- Job: ties a heel-test stand for a prosthetic foot to the table of a test machine.
- Datum: centre line of the plate, at the rear pair of table holes; x runs towards the toe.
- Table: flat, M5 threads at x = 0, 124 and 169, y = ±48 mm.
- Heel platform, on top: 40 × 110 × 10 mm, held by M5 screws from above at x = -60, y = ±45.
- Back stop, on top: 10 × 110 mm, with M5 threads in its lower edge at x = -85, y = ±45. Its cap screws have heads 8.5 mm across and 5 mm high.
- The foot covers x = -74 to 194, and its ball can come down on the plate near x = 121.
- Load: 720 N downwards at the heel.
- Mass: 4 kg at most.
- Indoors. 10 a year.

The plate lies on a flat table and carries parts on top, so no screw may stand out on either face where something rests. I saw it from bright C45 flat bar, drill it from both sides and grind it flat.

Ten millimetres is enough. The back stop's screws come from below, with their heads in counterbores 5.5 mm deep. That hides a 5 mm head and leaves 4.5 mm of steel under it. The platform's M5 screws get threads through the full 10 mm, two diameters. At 12 mm the plate would weigh just over 4 kg.

The six table holes are countersunk to 11.2 mm, so the foot can come down on a smooth face. At 360 × 120 mm the plate reaches 31 mm behind the heel and 61 mm past the toe, and leaves 6.4 mm between countersink and edge.

The part in CadQuery (millimetres):

```python
"""Base plate. The origin is on its underside, 6 mm behind the rear pair of table holes, so each x here is 6 more than in the brief."""

import cadquery as cq

CLEAR = {4: 4.5, 5: 5.5, 6: 6.4, 8: 8.4}
BASE_L, BASE_W, PLATE_T, BASE_REAR = 360, 120, 10, -99
BASE_HOLES = [(x, y) for x in (6, 130, 175) for y in (-48, 48)]
BASE_SINK = 11.2
STOP_REAR = -84
PLATFORM_L = 40
PLATFORM_REAR = STOP_REAR + PLATE_T
BLOCK_SCREWS_Y = (-45, 45)
COUNTERBORE_D, COUNTERBORE_DEPTH = 10, 5.5
PLATFORM_SCREWS = [(PLATFORM_REAR + PLATFORM_L / 2, y) for y in BLOCK_SCREWS_Y]
STOP_SCREWS = [(STOP_REAR + PLATE_T / 2, y) for y in BLOCK_SCREWS_Y]

base = (
    cq.Workplane("XY", origin=(BASE_REAR, 0, 0))
    .box(BASE_L, BASE_W, PLATE_T, centered=(False, True, False))
    .faces(">Z")
    .workplane(origin=(0, 0, 0))
    .pushPoints(BASE_HOLES)  # for the test machine's table
    .cskHole(CLEAR[5], BASE_SINK, 90)
    .pushPoints(PLATFORM_SCREWS)
    .hole(5)
    .faces("<Z")
    .workplane(origin=(0, 0, 0))
    .pushPoints(STOP_SCREWS)
    .cboreHole(CLEAR[5], COUNTERBORE_D, COUNTERBORE_DEPTH)
)

result = base
```
